This closes the large rear opening of a welded machine cabinet. It carries no machine load, but one person has to hold it in place while screwing it on, so keep it under 8 kg.

- Opening: 950 mm wide and 1,280 mm high, between 40 mm square posts and rails. The panel's face is flush with their outside.
- Fixing: M4 nuts in the posts' facing sides, 20 mm in from the outside, at mid-height and 480 mm above and below. Their heads stand 0.8 mm proud.
- The frame is welded. Expect the width to be out by up to 3 mm either way, nuts up to 3 mm off in height, and weld beads in the corners.
- Earth: the machine runs on 230 V. The panel is earthed to the frame by its screws, whose serrated heads must bite bare metal on the flanges.
- Indoors. 30 a year.

Weight picks the metal. With its flanges the panel has about 1.33 m² of sheet; at 1.5 mm that is 5.4 kg in aluminium and nearly 16 kg in steel. I use 5052-H32, which folds well, laser cut, bent and powder coated. That needs no tooling. The coat is masked on the flanges' inner sides, 12 × 18 mm around each slot, so the screws' heads find bare metal wherever the nut sits.

Flanges 30 mm deep on all four sides stiffen the face and reach past the nuts' line at 20 mm. They stop 8 mm short of each corner, and the corners are left open, so the weld beads have room and nothing needs welding.

The panel is 945.4 mm wide. That leaves 2.3 mm a side: 0.8 for the nut's head and 1.5 for a packing washer. Washers from 0 to 3 mm then take up the 3 mm of width error. The screw slots are 10.5 × 4.5 mm, long way up the flange, for nuts that sit high or low.

CAD program (CadQuery, mm):

```python
"""Back panel, lying on its outer face: x across the opening, y up it, z into the cabinet; the origin is the middle of that face."""

import cadquery as cq

CLEARANCE = {3: 3.4, 4: 4.5, 5: 5.5, 6: 6.6, 8: 9, 10: 11, 20: 21}
PANEL_NUT_HEAD = 0.8

HEIGHT = 1360
TUBE = 40
BAY = 950
HALF = TUBE / 2
POST_L = HEIGHT - 2 * TUBE
POST_SCREWS = (-480, 0, 480)  # panel screws
SHEET, BEND_R, FLANGE, RELIEF, PANEL_GAP = 1.5, 1.5, 30, 8, 2
PACKING, PANEL_SLOT = 1.5, 10.5  # washers of 0 to 3 and slots take up 3 mm of the welded frame's scatter either way
HEADS = 2 * (PANEL_NUT_HEAD + PACKING)
TALL = POST_L - 2 * PANEL_GAP
WIDE = BAY - HEADS  # the screwed flanges are this far apart


def channel(plane, across, along):
    """The sheet with one pair of flanges bent up, stopping short of the corners."""
    side, outer_r = across / 2, BEND_R + SHEET
    return (
        cq.Workplane(plane)
        .moveTo(-side, FLANGE)
        .lineTo(-side, outer_r)
        .tangentArcPoint((outer_r, -outer_r))
        .lineTo(side - outer_r, 0)
        .tangentArcPoint((outer_r, outer_r))
        .lineTo(side, FLANGE)
        .lineTo(side - SHEET, FLANGE)
        .lineTo(side - SHEET, outer_r)
        .tangentArcPoint((-BEND_R, -BEND_R))
        .lineTo(-side + outer_r, SHEET)
        .tangentArcPoint((-BEND_R, BEND_R))
        .lineTo(-side + SHEET, FLANGE)
        .close()
        .extrude(along / 2 - RELIEF, both=True)
    )


slots = (
    cq.Workplane("YZ")
    .pushPoints([(s, HALF) for s in POST_SCREWS])
    .slot2D(PANEL_SLOT, CLEARANCE[4])
    .extrude(WIDE / 2 + 1, both=True)
)

result = channel("XZ", WIDE, TALL).union(channel("YZ", TALL, WIDE)).cut(slots)
```
